A distance sensor stands at the nose of a classroom robot car on a flat upright, 3 mm thick and 18 mm wide. This part ties the upright's lower end to the deck. Datum: the axis of the upright's own M3 screw, x rearward.

- The upright stands across x = 0, from -1.5 to 1.5. Two tabs, 4 mm wide and centred 7 mm either side, reach 4.8 mm down from the part's top.
- The deck's front edge is at x 1.5, and so is that of an upper deck, 26 mm higher. The tabs must rest on the lower edge and the upright's back on the upper one; together they aim the sensor.
- The upright's screw comes from below, with a 5.6 mm head. The head lies in a 7 mm round notch in the deck's edge, centred on the datum.
- An M3 screw at x 11.5 clamps the part to the deck. The stack allows 3 mm of thickness.
- A knock on the sensor drives the tabs forward with about 40 N.
- Yearly need: 3,000, without tooling.

This is a flat plate with two slots and two holes, so I cut it by laser from 3 mm acrylic, which fills the stack as it comes.

The slots are 3.4 x 4.4 mm, 0.2 mm larger than the tabs on every side. At the rear they end 0.2 mm behind the deck's edge, so the tabs meet the deck first and the slots do not fight it for the aim.

The plate runs from 6 mm ahead of the datum to 18.5 mm behind it. That leaves 4.3 mm of acrylic in front of the slots for the 40 N, which bears on 2 x 4 x 3 mm at under 2 MPa. Behind the edge, 17 mm lies on the deck. The width of 33 mm steadies it sideways. Corners are rounded to 2 mm, and both screw holes are 3.4 mm.

The part in build123d (millimetres):

```python
"""Bracket foot. Its origin is the upright's screw."""

from build123d import *

NOSE_X = -123
M3_CUT = 3.4
NOSE_POST = (-113, 0)
ACRYLIC_T = 3
BRACKET_X = NOSE_X - ACRYLIC_T  # the upright's front; its back lies on the noses of both decks, which aim it
SCREW_X = BRACKET_X + ACRYLIC_T / 2
FOOT_FRONT, FOOT_BACK, FOOT_W, FOOT_R = -130.5, -106, 33, 2
STEM_W = 18
TAB_W = 4
TAB_PLAY = 0.4

with BuildPart() as foot:
    with BuildSketch():
        with Locations(((FOOT_FRONT + FOOT_BACK) / 2 - SCREW_X, 0)):
            RectangleRounded(FOOT_BACK - FOOT_FRONT, FOOT_W, FOOT_R)
        with GridLocations(0, STEM_W - TAB_W, 1, 2):
            Rectangle(ACRYLIC_T + TAB_PLAY, TAB_W + TAB_PLAY, mode=Mode.SUBTRACT)
    extrude(amount=ACRYLIC_T)
    with Locations((0, 0), (NOSE_POST[0] - SCREW_X, 0)):
        Hole(M3_CUT / 2)

result = foot.part
```
